- Anchors one end of six stretched slicer blades and is bolted to a frame; two per slicer, 3,000 a year.
- Datum: the bolting face. Distances run from it towards the blades.
- Blades: 0.3 thick, 13 wide, 9.5 apart, 650 N each. Each has a 6.1 hole, centred 21 ± 0.03 from the datum and 7 from the blade's end. The blade's back is 7 from the hole's centre.
- Frame: flat seat with two 6.8 holes, 32 apart, in a 10 mm wall, for 1/4-20 x 3/4 in bolts.
- Frame pocket: floor 7.5 from the blades' hole line; 68 high, up from a ledge 10.45 below the lower bolt hole's centre. The block swings in sideways.
- Pusher plates pass the inner end at 35° to the blades. The border of their path crosses the hole line 40.3 from the datum and nears the block towards one flank.
- It must not matter which way up staff fit it.
- Juice, 82 °C rinse.

Six blades pull 3.9 kN, and all should hang alike. One 6 mm dowel through all of them does that, in a hole reamed right through in one set-up.

The block is 6061-T6 bar, 30 x 14 x 52.5 mm. Six slits, 0.4 mm wide and 16 mm deep, take the blades. A blade pushed to the floor, its back flush with the block, has its hole in line for the dowel. The dowel sits 9 mm from the inner end, which leaves 6 mm of metal the way the blades pull and 4 mm towards each flank.

With square corners the plates would pass by only 0.2 mm. A 4 mm chamfer on the inner end makes it 2.5 mm. The bolting end has 1.5 mm chamfers to swing in past the seat.

The bolt threads are 11 mm deep and stop 7 mm short of the dowel's hole. Slits and threads lie evenly about mid-height, so the block fits either way up.

The model, in FreeCAD:

```python
"""Blade block. Its bolting face is x = 0, chamfered to swing in past the seat; the slits open to -x."""

import FreeCAD as App
import Part
from FreeCAD import Vector

PITCH, SLICES = 9.5, 6
BLADE_TAIL = 7
BLOCK_L, BLOCK_W, BLOCK_FOOT, BLOCK_CHAMFER = 30, 14, 2.5, 1.5  # it reaches 1.5 diameters past its pin, the way the blades pull
NOSE_CHAMFER = 4  # lets the pusher plates pass the slit end
SLIT_W, BLOCK_THREAD = 0.4, 11
PIN_X = 21
PIN_HOLE_D = 5.99
BOLT_D = 6.35
BOLT_SPAN = 32
BLOCK_H = (SLICES - 1) * PITCH + 2 * BLOCK_FOOT  # alike either way up
SLIT_DEPTH = BLOCK_L - PIN_X + BLADE_TAIL  # a blade pushed home, its back flush with the block, has its hole in line for the pin
SLITS = [BLOCK_FOOT + k * PITCH for k in range(SLICES)]
BLOCK_BOLTS = [(BLOCK_H + side * BOLT_SPAN) / 2 for side in (-1, 1)]

slits = [
    Part.makeBox(SLIT_DEPTH, BLOCK_W, SLIT_W, Vector(-BLOCK_L, -BLOCK_W / 2, z - SLIT_W / 2))
    for z in SLITS
]
pin_hole = Part.makeCylinder(PIN_HOLE_D / 2, BLOCK_H, Vector(-PIN_X, 0, 0))
bolt_holes = [
    Part.makeCylinder(BOLT_D / 2, BLOCK_THREAD, Vector(0, 0, z), Vector(-1, 0, 0))
    for z in BLOCK_BOLTS
]

outline = Part.makePolygon([
    Vector(0, -BLOCK_W / 2 + BLOCK_CHAMFER, 0),
    Vector(0, BLOCK_W / 2 - BLOCK_CHAMFER, 0),
    Vector(-BLOCK_CHAMFER, BLOCK_W / 2, 0),
    Vector(-BLOCK_L + NOSE_CHAMFER, BLOCK_W / 2, 0),
    Vector(-BLOCK_L, BLOCK_W / 2 - NOSE_CHAMFER, 0),
    Vector(-BLOCK_L, -BLOCK_W / 2 + NOSE_CHAMFER, 0),
    Vector(-BLOCK_L + NOSE_CHAMFER, -BLOCK_W / 2, 0),
    Vector(-BLOCK_CHAMFER, -BLOCK_W / 2, 0),
    Vector(0, -BLOCK_W / 2 + BLOCK_CHAMFER, 0),
])
block = Part.Face(outline).extrude(Vector(0, 0, BLOCK_H))
for tool in slits + [pin_hole] + bolt_holes:
    block = block.cut(tool)

result = block
Part.show(result)
```
